4,000 balances a year each need one bolt that holds a preloaded spring together and also acts as the overload stop. It hangs from a saddle under the pan. At overload the saddle sinks 1 mm, then the bolt must land on a chassis ledge.

Heights above that ledge, all on the pan's axis:
- Spring leaf with a 9.5 mm hole: 4.6 to 5 mm.
- Yoke arm with a 6.6 mm hole: 6 to 13 mm. The bolt pulls up against its underside.
- Spring, 6.6 mm inside: 13 to 37 mm, pushing with 5.8 N.
- Saddle arm with a 4.2 mm hole: 37 to 44 mm.
- Pan post with an M4 thread, 7 mm deep: from 44 mm. Bolt and post clamp the saddle between them.

Rubbing in the yoke or the leaf could keep the saddle from coming back up. With 10.8 N on the pan, spring and leaves hold 8.7 N; the ledge gets the rest. Dry, room temperature.

Two lengths do the work here, and both are turned into one piece, so nobody has to set them. The shank is 31 mm long from saddle to yoke, which fixes the spring at 24 mm. The head is 5 mm high and hangs 1 mm above the ledge: that is the overload travel.

The shank is 6 mm thick. It keeps 0.3 mm from the yoke's bore all round and stops the spring from wandering. The head, at 8.5 mm, bears on a ring almost 1 mm wide round that bore and still clears the leaf by 0.5 mm.

Above the shank's shoulder a 13 mm long M4 thread passes the 7 mm saddle arm and enters the post by 6 mm, short of the thread's end, so the joint clamps. A slot in the head takes the screwdriver.

The spring asks little: 5.8 N on the 3 mm thread relief is 5.8 / 7.1 = 0.8 MPa. Tightening asks far more. At 0.5 N·m the M4 thread pulls with about 500 / (0.2 × 4) = 625 N, which is 625 / 7.1 = 88 MPa in the relief, and some 120 MPa with the twist. That is half of the roughly 240 MPa at which 303 yields, so 0.5 N·m is the limit for the screwdriver. I choose 303 stainless because it turns cleanly and needs no plating that would alter the lengths.

The part in build123d (millimetres):

```python
"""Guide bolt, drawn head up. In the balance it hangs head down, with z = 0, the shank's shoulder, 37 mm above the ledge."""

from build123d import *

CUT = Mode.SUBTRACT
PITCH = {1.6: 0.35, 3: 0.5, 4: 0.7, 6: 1.0}
angle_l = 40
angle_t = 8
angle_relief = 1
yoke_z = 34
guide_d = 6
guide_head = (8.5, 5)


def outline(corners):
    """A sketch through corners (u, v) or (u, v, radius)."""
    with BuildSketch() as sketch:
        Polygon(*[c[:2] for c in corners], align=None)
        for u, v, r in (c for c in corners if len(c) > 2):
            fillet(sketch.vertices().sort_by_distance((u, v, 0))[0], r)
    return sketch.sketch


def patch(u0, u1, v0, v1, r=0):
    return outline([(u, v, r) if r else (u, v) for u, v in ((u0, v0), (u1, v0), (u1, v1), (u0, v1))])


def centred(size, at=(0, 0), r=0):
    return patch(at[0] - size[0] / 2, at[0] + size[0] / 2, at[1] - size[1] / 2, at[1] + size[1] / 2, r)


def prism(sketch, start, end, taper=0, mode=Mode.ADD, plane=Plane.XY):
    """Extrudes a sketch from one level of a plane to another, narrowing by the taper."""
    solids = [Solid.extrude(face, (0, 0, abs(end - start))) for face in sketch.faces()]
    if taper:
        solids = [s.draft([f for f in s.faces() if abs(f.normal_at().Z) < 0.5], Plane.XY, taper) for s in solids]
    solids = [plane.offset(start) * (s if end > start else s.mirror(Plane.XY)) for s in solids]
    return solids[0] if mode == Mode.PRIVATE else add(solids, mode=mode)


def turned(corners, mode=Mode.ADD, at=(0, 0)):
    """Revolves a half section (r, z) about an upright axis."""
    add(Pos(*at) * revolve(Plane.XZ * outline(corners), Axis.Z, mode=Mode.PRIVATE), mode=mode)


driver_slot = (0.8, 1)
relief = {3: (2.3, 1.1), 4: (3, 1.1)}  # thread reliefs: diameter, width


def stud_section(d, length):
    """The half section of a thread with its relief and lead, from the shoulder at z = 0 downward."""
    (root, width), lead = relief[d], 0.7 * PITCH[d]
    return [(root / 2, 0), (root / 2, -width), (d / 2, -width), (d / 2, lead - length), (d / 2 - lead, -length), (0, -length)]


saddle_z = yoke_z + angle_l - angle_t
guide_l, guide_thread_l = saddle_z - yoke_z - angle_relief, 13

d, h = guide_head
with BuildPart() as bolt:
    turned([(0, guide_l + h), (d / 2, guide_l + h), (d / 2, guide_l), (guide_d / 2, guide_l), (guide_d / 2, 0), *stud_section(4, guide_thread_l)])
    prism(centred((2 * d, driver_slot[0])), guide_l + h, guide_l + h - driver_slot[1], mode=CUT)

result = bolt.part
```
